- Purpose: to carry a small horn antenna outside a satellite's side wall, pointing along the wall.
- Datum: the wall's outer face, and the level of the horn's seat.
- Horn: its axis is 150 mm out from the wall. Its flat bottom has three 4.5 mm holes at radius 22 mm, and an 11.8 mm connector that points down from the middle.
- Cable: from the connector to a 16 mm hole in the wall, 50 mm below the seat and in line with the horn.
- Wall: honeycomb, with M5 inserts where wanted, 0.8 kN of pull each.
- Room on the wall: a blanket cut-out 110 mm wide, from 10 mm above the seat to 140 mm below.
- Load: 0.65 kg, centred 170 mm above the seat, at 15 g in any direction.
- One a year, in vacuum and sun.

With 150 mm of reach and a load of 96 N, one bent sheet is enough. An L of 4.76 mm 5052-H32, 92 mm wide, has a 198 mm shelf for the horn and a 130 mm leg on the wall. This alloy takes the 8 mm inside bend cold.

In the worst direction, horn and shelf bend the leg with about 28 N m at its upper screws. Two holes leave 81 mm of width there: 90 MPa, against a yield of 160. No rib or gusset is needed.

Four M5 screws hold the leg, in rows 75 mm apart, so the worst insert sees a pull of about 280 N.

The shelf has three M4 threads for the horn and a 12 mm hole for its connector. A 16 mm hole in the leg lines up with the wall's, so the cable turns in under the shelf.

CAD program (OpenSCAD, mm):

```openscad
// Far horn stand.

$fn = 96;
eps = 0.01;

CLEAR_M5 = 5.5;
PLATE = 4.76;  // bracket sheet and its inside radius
PLATE_BEND = 8;
BUS_Y = 1125;
FAR_HORN_Y = 1275;
FAR_HORN_FOOT = 130;
WIDTH = 92;

FAR_STAND_FEET = [for (x = [-30, 30], z = [-40, -FAR_HORN_FOOT + 15]) [x, z]];

reach = FAR_HORN_Y - BUS_Y;

function polar(radius, angle) = radius * [cos(angle), sin(angle)];

function bolt_circle(radius, count, start = 0, centre = [0, 0]) =
    [for (k = [0 : count - 1]) centre + polar(radius, start + 360 * k / count)];

function arc(centre, radius, from, to, steps = $fn / 4) =
    [for (k = [0 : steps]) centre + polar(radius, from + (to - from) * k / steps)];

// The section of a bent sheet, with its outer corner at the origin.
module folded(length, drop, thickness, radius) {
    outer = radius + thickness;
    centre = [outer, -outer];
    polygon(concat(
        [[length, 0]],
        arc(centre, outer, 90, 180),
        [[0, -drop], [thickness, -drop]],
        arc(centre, radius, 180, 90),
        [[length, -thickness]]
    ));
}

module bore(d, z0, z1, spots = [[0, 0]]) {
    for (p = spots)
        translate([p[0], p[1], z0 - eps])
            cylinder(d = d, h = z1 - z0 + 2 * eps);
}

difference() {
    rotate([90, 0, 0])
        linear_extrude(height = WIDTH, center = true)
            folded(reach + 48, FAR_HORN_FOOT, PLATE, PLATE_BEND);

    rotate([90, 0, 90]) {
        bore(CLEAR_M5, 0, PLATE, FAR_STAND_FEET);
        bore(16, 0, PLATE, [[0, -50]]);
    }
    bore(12, -PLATE, 0, [[reach, 0]]);
    bore(4, -PLATE, 0, bolt_circle(22, 3, 0, [reach, 0]));
}
```
